Two upright plates carry the lift arms of our armoured carrier. They need a tie between them near the top, which also supports the front of the engine cover.

Datum: the lift pivot axis on the centre plane, x to the rear, z up.
- The plates' inner faces are at y = ±495. Their front edge runs from (−588, −297) to (−214, −165), then up to (−126, 38). Their feet are at z = −540.
- The cover's underside is at z = −71.5, with M8 screws at x = −210, y = ±300.
- The cab's rear wall is at x = −290. A sensor nut on the plate begins at about x = −149.

On a 10° cross slope the arms push sideways with 4 kN in all at the pivot axis. It lives outdoors above a hot engine. Twelve a year.

The tie must stop the plates leaning together, so it needs bending stiffness at both ends as well as length. A square hollow section gives that, plus a flat top for the cover.

I saw S355 tube, 100 × 100 × 8 mm, to 990 mm and weld it between the plates. Centred at x = −210, it leaves 30 mm to the cab and about 11 mm to the sensor nut. Its top lies at the cover's underside, and the 8 mm wall takes the two M8 threads directly.

The plates' front edge cuts across the tube's end, so only its rear wall and part of the others land on steel. I check the rear wall alone. The side push gives 4 kN × 0.54 m = 2.2 kN m, or 1.1 at each end. With its rounded corners that wall has about 9,400 mm³, which makes some 115 MPa. That is low enough for a weld in S355.

The model, in FreeCAD:

```python
"""Tower tube. The origin is the tube's own middle: z runs along it, across the machine, y points up and x to the rear."""

import FreeCAD as App
import Part
from FreeCAD import Vector

LEFT = Vector(0, -1, 0)
TOWER_Y = (495, 645)
TOWER_TUBE_X = 380
TOWER_TUBE = 100
TOWER_TUBE_WALL = 8
COVER_SCREWS = [(x, y) for x in (TOWER_TUBE_X, 930) for y in (-300, 300)]


def bores(shape, d, mouths, way, depth):
    return shape.cut([Part.makeCylinder(d / 2, depth, mouth, way) for mouth in mouths])


def rounded_bar(w, h, radius, z0, z1):
    bar = Part.makeBox(w, h, z1 - z0, Vector(-w / 2, -h / 2, z0))
    return bar.makeFillet(radius, [e for e in bar.Edges if e.BoundBox.ZLength > 1])


def box_tube(w, h, wall, z0, z1):
    """Hollow section along z, w along x."""
    outer = rounded_bar(w, h, 2 * wall, z0, z1)
    inner = rounded_bar(w - 2 * wall, h - 2 * wall, wall, z0, z1)
    return outer.cut(inner)


tube = box_tube(TOWER_TUBE, TOWER_TUBE, TOWER_TUBE_WALL, -TOWER_Y[0], TOWER_Y[0])
tube = bores(tube, 8, [Vector(0, TOWER_TUBE / 2, y) for x, y in COVER_SCREWS if x == TOWER_TUBE_X], LEFT, TOWER_TUBE_WALL)

result = tube
Part.show(result)
```
